Background: this piece joins a prosthetic socket to the alignment clamp below it, and sets the leg's height. Depths are measured down from its seat under the socket's metal anchor.

Requirements:
- The anchor has a 40.1 mm bore, 7 mm deep, and a 6 mm floor with clearance holes for four M6 x 16 countersunk screws on an 18 mm square.
- The plastic socket ends at 13 mm, with a 40.5 mm opening.
- The clamp takes a standard 30 mm tube. Its top is at 21 mm and its stop at 45.5 mm.
- At fitting, the leg may become 20 mm longer or 5 mm shorter.
- No air may leak past into the socket, which is under vacuum. A 37 x 2 O-ring is available.
- Load: 1,000 N and 115 N m at each step.
- Sweat and rain; 400 a year.

Head and tube are one piece of 7075, turned from both ends, so no joint sits between them. The tube is 29.95 mm outside and 24 inside: 115,000 / 1,550 = 74 MPa at each step. A 2 mm fillet eases it into the rim. It is made to end 65.5 mm below the seat, 20 mm past the clamp's stop, for the longest leg: a tube that ended at the stop would keep only 4.5 mm of the clamp's 24.5 mm there. It is cut to the wearer at fitting, to between 40.5 and 65.5 mm.

The 40 mm head slides into the anchor's bore. Its groove is 37 mm at the bottom, so the 2 mm cord is squeezed by 0.45 mm. The groove starts 2.3 mm below the seat and stays clear of the bore's mouth. The four M6 holes are tapped 11.5 mm deep and end blind, and a 3 mm lid closes the head from the tube; both keep air out. A 14 mm hollow takes weight from the middle of the head. The 45 mm rim covers the joint at the socket's end.

Bare 7075 doesn't stand sweat and rain: it pits, and cracks start from the pits. The piece is therefore anodised all over, 15 µm thick, which adds at most 0.015 mm to its diameters and leaves both fits free. The end that is cut at fitting is bare again, and is sealed with lacquer before it goes into the clamp.

The part in build123d (millimetres):

```python
"""Tube adapter. A 30 mm pylon whose head is piloted and sealed in the socket's metal anchor, and whose rim bears on the socket's end; origin on its seat. Its holes are blind, so that no air gets in."""

from build123d import *

EDGE = 0.5
SOCKET_ROWS = [  # z, back, front, outer side, inner side, fullness, shin crest
    (315, -23, 22, -23, 22, 2.0, 0), (319, -28, 27, -26, 25, 2.0, 0), (326, -33, 32, -29, 28, 2.0, 0),
    (340, -37, 36, -36, 35, 2.1, 1), (362, -39, 38, -42, 39, 2.1, 4), (392, -41, 37.5, -44, 40, 2.15, 4),
    (422, -43, 37.5, -46, 40, 2.15, 4), (452, -47, 41, -50, 41, 2.1, 4), (482, -51, 47, -54, 44, 2.1, 4),
    (497, -54, 50, -57, 45, 2.2, 2), (508, -61, 50, -61, 45, 2.5, 1), (521, -63, 51, -63, 46, 2.6, 0),
    (541, -64, 57, -63, 48, 2.6, 0), (570, -64, 60, -62, 48, 2.6, 0)]
SOCKET_Z = SOCKET_ROWS[0][0]
RIM_D, RIM_T = 45, 2
PLUG_D, PLUG_H, PLUG_HOLLOW, PLUG_LID, PLUG_LEAD = 40, 13, 14, 3, (0.5, 1.5)  # the adapter's head, let into the socket's end
ANCHOR_PITCH = 18
ANCHOR_TAP = 11.5
ANCHOR_DRILL = 13
O_RING, O_GROOVE = (37, 2), (2.7, 2.3)  # bore and cord; width, and the land above it
PYLON_D, STUB_BORE, SLIP = 30, 24, 0.05  # standard 30 mm pylon
STUB_Z, STUB_FILLET = 282.5, 2
STUB_SPARE = 20  # the tube is made so much longer than to the clamp's stop, and cut to length at fitting
TAP_DRILL = {3: 2.5, 4: 3.3, 5: 4.2, 6: 5, 8: 6.8}
PLUG_Z = SOCKET_Z + PLUG_H  # the adapter's seat
TOP = (Align.CENTER, Align.CENTER, Align.MAX)


def section_of(points):
    """Half section of a turned piece, from (radius, z) points."""
    return Plane.XZ * Face(Wire.make_polygon([Vector(p) for p in points]))


FOUR_HOLES = [(x * ANCHOR_PITCH / 2, y * ANCHOR_PITCH / 2) for x, y in ((1, 1), (-1, 1), (-1, -1), (1, -1))]

rim, end, stub, head, (lead, long), (wide, land) = -PLUG_H, STUB_Z - STUB_SPARE - PLUG_Z, (PYLON_D - SLIP) / 2, PLUG_D / 2, PLUG_LEAD, O_GROOVE
with BuildPart() as adapter:
    revolve(section_of([(0, rim), (PLUG_HOLLOW / 2, rim), (PLUG_HOLLOW / 2, 0), (head - lead, 0), (head, -long), (head, -land), (O_RING[0] / 2, -land),
                        (O_RING[0] / 2, -land - wide), (head, -land - wide), (head, rim), (RIM_D / 2, rim), (RIM_D / 2, rim - RIM_T + EDGE), (RIM_D / 2 - EDGE, rim - RIM_T),
                        (stub, rim - RIM_T), (stub, end + EDGE), (stub - EDGE, end), (STUB_BORE / 2, end), (STUB_BORE / 2, rim - PLUG_LID), (0, rim - PLUG_LID)]))
    fillet([e for e in adapter.edges().filter_by(GeomType.CIRCLE) if abs(e.radius - stub) < 0.01 and e.center().Z > end + 2 * EDGE], STUB_FILLET)
    with Locations(*FOUR_HOLES):
        Cylinder(3, ANCHOR_TAP, align=TOP, mode=Mode.SUBTRACT)
        Cylinder(TAP_DRILL[6] / 2, ANCHOR_DRILL, align=TOP, mode=Mode.SUBTRACT)

result = adapter.part  # anodised all over, 0.015 mm thick; the end cut at fitting is lacquered
```
